One finger switches this breaker, with up to 10 N, for 20,000 operations. Design the handle it pushes.

Radii are from the spindle, a 2 mm steel pin between case bosses 7.6 mm apart:
- The handle points 42° below straight ahead when OFF and 42° above when ON.
- It sits in a round opening of 15.8 mm diameter and comes out through a slot 7.6 mm wide. The slot's ends stop it, each 1.95 mm beyond the handle's centreline, up to radius 8.9 mm. Beside the slot the case reaches radius 10.2 mm.
- A link of 1.4 mm wire enters from the right as far as the middle plane, at radius 6 mm, 91° ahead of the grip in the ON direction. It thrusts with 20 N.
- A return spring's leg presses at the same point, 4.1 mm left of the middle.
- Auxiliary units couple to either side through a 1.3 mm socket at radius 12.2 mm.

Stay within radius 24 mm and the 18 mm pole width. Volume is 200,000 a year, and arcs occur inside.

A drum with a grip does the whole job in one moulding: bearing, crank, stop and cover for the opening. Glass-filled, flame-retardant PA6 is stiff enough for the crank and insulates the finger.

The drum is 15.2 mm in diameter and 7.2 mm thick, which leaves about 0.3 mm round it and 0.2 mm at each boss. Both sides are hollowed to a 1.8 mm web and a 1.6 mm rim, so that the drum sinks little there. Stem and grip stay solid, 3.8 and 3.3 mm thick, and may show slight sink marks. A 3.8 mm spoke is left between hub and crank to carry the link's thrust; it is as thick as the stem and may sink as much.

The link's hole is 1.55 mm wide and ends at the middle plane. A 1.6 mm peg on the other side takes the spring.

The stem is 3.8 mm thick and meets the slot's ends. With 10 N at 14 mm, the stop sees 10 × 14 / 8.4 = 17 N on about 7 mm², or 2.4 MPa.

The grip is 17.6 mm wide, spans the case on both sides of the slot with 0.4 mm below it, and is ribbed for the finger.

The part in build123d (millimetres):

```python
"""Handle, drawn OFF and lying on its side: X to the rear, Y up, Z to the right along the spindle, from the middle plane."""

from build123d import *

DRAFT = 0.6
DRUM = 7.6
STEM = 1.9
SWING = 84
PIN_D = 2
DRUM_Z = 3.6
LINK_WIRE = 1.4
CRANK_R = 6
CRANK_ANGLE = 131
CUT = Mode.SUBTRACT


def turned(point, angle):
    return Vector(point).rotate(Axis.Z, angle)


def polar(radius, angle):
    return turned((radius, 0), angle)


CRANK = polar(CRANK_R, CRANK_ANGLE)


def outline(*corners):
    """A polygon; a third number rounds that corner."""
    with BuildSketch() as sketch:
        Polygon(*[tuple(c)[:2] for c in corners], align=None)
        for x, y, radius in (c for c in corners if isinstance(c, tuple) and len(c) == 3):
            fillet(sketch.vertices().sort_by_distance((x, y))[0], radius)
    return sketch.sketch


def disc(diameter, at=(0, 0)):
    with BuildSketch() as sketch, Locations(at):
        Circle(diameter / 2)
    return sketch.sketch


def band(width, *points):
    """A round-ended rib or arm along the points."""
    with BuildSketch() as sketch:
        for a, b in zip(map(Vector, points), map(Vector, points[1:])):
            SlotCenterPoint((a + b) / 2, b, width)
    return sketch.sketch


def prism(sketch, z0, z1, taper=0):
    """A sketch extruded from z0 to z1; with a taper it narrows on the way."""
    solid = Solid.extrude(Pos(Z=z0) * sketch.face(), (0, 0, z1 - z0))
    return solid.draft(solid.faces().filter_by(Plane.XY, reverse=True), Plane((0, 0, z0), z_dir=(0, 0, z1 - z0)), taper) if taper else solid


def slab(sketch, z0, z1, taper=0, mode=Mode.ADD):
    add(prism(sketch, z0, z1, taper), mode=mode)


ribs = [Vector(12.7, -1.4) + turned((0.33 * k, 0.2 * (k % 2)), 90 - SWING / 2) for k in range(11)]
grip = outline((10.6, -1.4), *ribs, (14, STEM, 0.5), (10.6, STEM))
stem = outline((6.5, -STEM), (9, -STEM), (11, -1.3), (11, STEM), (6.5, STEM))
down = Rot(Z=180 + SWING / 2)
with BuildPart() as part:
    for side in (1, -1):
        slab(disc(2 * DRUM), 0, side * DRUM_Z, DRAFT)
        slab(down * stem, 0, side * DRUM_Z, DRAFT)
        slab(down * grip, 0, side * 8.8, DRAFT)
        slab(down * disc(1.3, (12.2, 0.3)), side * 8.8, side * 5, DRAFT, CUT)  # takes the pin that couples an auxiliary unit
        slab(disc(2 * DRUM - 3.2) - disc(5) - band(3.8, (0, 0), CRANK), side * DRUM_Z, side * 0.9, mode=CUT)
    slab(disc(1.6, CRANK), -DRUM_Z, -5.4)
    slab(disc(PIN_D + 0.15), -DRUM_Z, DRUM_Z, mode=CUT)
    slab(disc(LINK_WIRE + 0.15, CRANK), 0, DRUM_Z, mode=CUT)

result = part.part
```
